The lift inside a robot's column needs a skin in two halves. This is the left half. Heights are from the column's floor, angles from the arm's side.

- Below, it lies on a rim of 172 mm with M4 threads at height 12, at 60° and 150°.
- Above, it lies on a head plate of 172 mm, whose top is at 720, with M4 threads at 714, at 145° and 170°. The plate must be covered.
- The other half meets it at 180°.
- In front, a carriage 84 mm wide slides past and must stay clear.
- A cap of 148 mm stands on the column. Its screws at height 828 (45°) and 849 (96°) must stay in reach.
- For service it comes off with the arm in place.
- People lean on it and wipe it. 60 a year.

Service decides the split. This half covers 31° to 180°, less than a half circle, so it pulls off sideways without touching the arm or the cap. Its front edge comes to 44 mm from the middle, 2 mm clear of the carriage.

It is one sheet of 5052, 2 mm thick, laser-cut flat with its holes and rolled to 88 mm outside radius. That puts its inner face on the 172 mm rim and head plate, which hold it round with four M4 screws. It needs no bent flanges or welded brackets.

The top edge slopes up to the rear at 18° and passes the column's axis at 811 mm. That is above the head plate everywhere and below the cap's screws. The front corner is rounded to 45 mm.

A seam of 0.3 mm is left between the halves. The long edges are broken by brushing, since hands meet them.

The model, in CadQuery:

```python
"""Left shell."""

import math
import cadquery as cq

EDGE_BREAK = 0.3
COLUMN_R = 88
SHELL_T, SHELL_MOUTH, SHELL_TOP, SHELL_SLOPE, SHELL_CORNER = 2, 31, 811, 18, 45
SHELL_SCREW_Z, SHELL_LOW_SCREWS, SHELL_TOP_SCREWS, SHELL_SEAM = 12, (60, 150), (145, 170), 0.3  # on each half; the seam is at the rear
SPINE_H = 708
HEAD_T = 12
CLEAR = {4: 4.5}


def radial_holes(body, angles, z, d):
    for angle in angles:
        cutter = (
            cq.Workplane("YZ", origin=(COLUMN_R - SHELL_T - 0.5, 0, z))
            .circle(d / 2)
            .extrude(SHELL_T + 1)
            .rotate((0, 0, 0), (0, 0, 1), angle)
        )
        body = body.cut(cutter)
    return body


def make_left_shell():
    """Half of the shell, one rolled sheet; its top slopes up to the rear. It comes off sideways, and lays the lift open."""
    lip = COLUMN_R * math.cos(math.radians(SHELL_MOUTH))
    slope = math.tan(math.radians(SHELL_SLOPE))
    side_view = (
        cq.Workplane("XZ", origin=(0, SHELL_SEAM / 2, 0))
        .polyline([(-100, 0), (lip, 0), (lip, SHELL_TOP - lip * slope), (-100, SHELL_TOP + 100 * slope)])
        .close()
        .extrude(-100)
        .edges("|Y").edges(">X").edges(">Z")
        .fillet(SHELL_CORNER)
    )
    skin = (
        cq.Workplane("XY", origin=(0, 0, -10))
        .circle(COLUMN_R)
        .extrude(2 * SHELL_TOP)
        .faces("%CYLINDER")
        .val()
    )
    skin = skin.intersect(side_view.val()).Faces()[0]
    sheet = cq.Solid.makeSolid(skin.thicken(-SHELL_T).Shells()[0])

    # Cut edges that a hand meets.
    body = cq.Workplane(obj=sheet).faces("%CYLINDER").edges().chamfer(EDGE_BREAK)
    body = radial_holes(body, SHELL_LOW_SCREWS, SHELL_SCREW_Z, CLEAR[4])
    return radial_holes(body, SHELL_TOP_SCREWS, SPINE_H + HEAD_T / 2, CLEAR[4])


result = make_left_shell()
```
